A patrol robot's steering crank pushes each front wheel through a link, and this is the bar between that link's two bought ball joints. The ball centres are 179 mm apart when the wheels point straight ahead. Each joint has a female M8 thread 16 mm deep, whose mouth lies 36 mm from the ball's centre, and is secured by a thin nut 4 mm high. Toe must be adjustable at assembly. If one wheel jams at full lock, the servo loads the bar with 0.7 kN in push or pull. It hangs in the open under the robot, in spray and grit. Yearly need: 120.

The bar is 131 mm long, which puts 12 mm of thread into each joint at the nominal length and leaves 4 mm of the joint's thread free. Outside the joint there is room for the lock nut and for adjustment. Half a turn of one joint moves the length by 0.63 mm.

I turn it from C45 and zinc plate it. Both ends are M8, the middle is 12 mm thick over 58 mm, and a 3 mm wide relief of 6.2 mm diameter ends each thread.

The relief is the weakest section: 700 N on 30 mm² is 23 MPa. Push matters more. Even if the whole 179 mm were only 6.2 mm thick, it would buckle at π² x 205,000 x 72.5 / 179² = 4.6 kN, more than six times the load.

CAD program (build123d, mm):

```python
"""Tie rod."""

from build123d import *

KINGPIN_X = 225
LEVER_INSET = 18
CRANK_HALF = 28
ROD_END_L = 36
TIE_L = KINGPIN_X - LEVER_INSET - CRANK_HALF
TIE_HALF = TIE_L / 2 - ROD_END_L + 12
TIE_ROD = [(8, -TIE_HALF, -32), (6.2, -32, -29), (12, -29, 29), (6.2, 29, 32), (8, 32, TIE_HALF)], []


def outline(points):
    """A closed outline through (u, v) or (u, v, corner radius)."""
    if sum(a[0] * b[1] - b[0] * a[1] for a, b in zip(points, [*points[1:], points[0]])) < 0:
        points = points[::-1]
    with BuildSketch(mode=Mode.PRIVATE) as sketch:
        Polygon(*(p[:2] for p in points), align=None)
        for u, v, radius in (p for p in points if len(p) == 3 and p[2]):
            fillet(sketch.vertices().sort_by_distance((u, v, 0))[0], radius)
    return sketch.sketch


def profile(outside, inside, edge=0.5, larger=None):
    """The half section (radius, z) of a turned piece; each outer corner gets a lead-in chamfer, except at narrow grooves."""
    run = lambda steps: [(d / 2, z) for d, *ends in steps for z in ends]
    low, high, bore = outside[0][1], outside[-1][2], run(inside)
    if not bore or bore[-1][1] < high:
        bore += [(0, bore[-1][1] if bore else low), (0, high)]
    points, out = run(outside) + bore[::-1], []
    lips = [z for a, b, c in zip(outside, outside[1:], outside[2:]) if b[0] < min(a[0], c[0]) and b[2] - b[1] < 2.5 for z in b[1:]]
    for a, b, c in zip([points[-1], *points], points, [*points[1:], points[0]]):
        before, after = Vector(a) - Vector(b), Vector(c) - Vector(b)
        size = (larger or {}).get((2 * b[0], b[1]), edge)
        if size and b[0] and b[1] not in lips and before.cross(after).Z < 0 and min(before.length, after.length) > 1.5 * size:
            out += [(b[0] + w.X * size, b[1] + w.Y * size) for w in (before.normalized(), after.normalized())]
        else:
            out.append(b)
    return out


def spin(points, mode=Mode.ADD):
    revolve(Plane.XZ * outline(points), Axis.Z, mode=mode)


steps = TIE_ROD

with BuildPart(mode=Mode.PRIVATE) as part:
    spin(profile(*steps))

result = part.part
```
